- Cover plate over a two-bladed propeller hub on a drone. Datum: shaft axis.
- It rests on a block 20 x 26 mm in the middle, and on the tops of two bushes at x = ±25, all at one height.
- M3 screws pass through at (±7, ±7) and M4 screws at (±25, 0).
- Under it, round each bush, a Ø20 disc spring pushes up with 210 N.
- Each blade pulls outward with 2.6 kN at 6,500 rpm. About a third of that, 0.95 kN, reaches this plate through its M4 screw.
- Nothing limits the space above.
- Must not upset the balance.
- 3,000 a year.

This plate ties the tops of the two pivots together, so the blades' pull is held above as well as below. The two pulls oppose each other and cancel through the plate.

It is a flat strip with round ends, 76 x 26 mm, which covers the springs fully. In 2.5 mm 6061-T6 the weakest section lies across a pair of M3 holes: (26 - 6.8) x 2.5 = 48 mm², so 0.95 kN gives 20 MPa. The thickness is there more for stiffness against the springs.

Laser cutting needs no tool, and the symmetrical outline keeps it in balance. The M4 holes are close, at 4.2 mm, because they locate the pivots. The M3 holes are 3.4 mm.

The model, in build123d:

```python
"""Hub cap."""

from build123d import *

def corners(x, y, at=(0, 0)):
    return [(at[0] + i * x, at[1] + j * y) for i, j in ((1, 1), (-1, 1), (-1, -1), (1, -1))]


M3_CLEAR = 3.4
M4_CLOSE = 4.2
HUB_W = 26
HUB_CAP_T = 2.5
PIVOT_R = 25
HUB_SPOTS = corners(7, 7)


def discs(plane, d, spots=((0, 0),), bore=0):
    with BuildSketch(plane) as sketch:
        with Locations(*spots):
            Circle(d / 2)
            if bore:
                Circle(bore / 2, mode=Mode.SUBTRACT)
    return sketch.sketch


def slots(plane, length, width, spots=((0, 0),), angle=0):
    with BuildSketch(plane) as sketch:
        with Locations(*spots):
            SlotOverall(length, width, rotation=angle)
    return sketch.sketch


def holes(plane, d, spots=((0, 0),), reach=60):
    """Holes that reach as far to both sides of the plane."""
    extrude(discs(plane, d, spots), reach, both=True, mode=Mode.SUBTRACT)


PIVOT_SPOTS, HUB_L = [(PIVOT_R, 0), (-PIVOT_R, 0)], 2 * PIVOT_R + HUB_W

with BuildPart() as cap:
    extrude(slots(Plane.XY, HUB_L, HUB_W), HUB_CAP_T)
    holes(Plane.XY, M3_CLEAR, HUB_SPOTS)
    holes(Plane.XY, M4_CLOSE, PIVOT_SPOTS)

result = cap.part
```
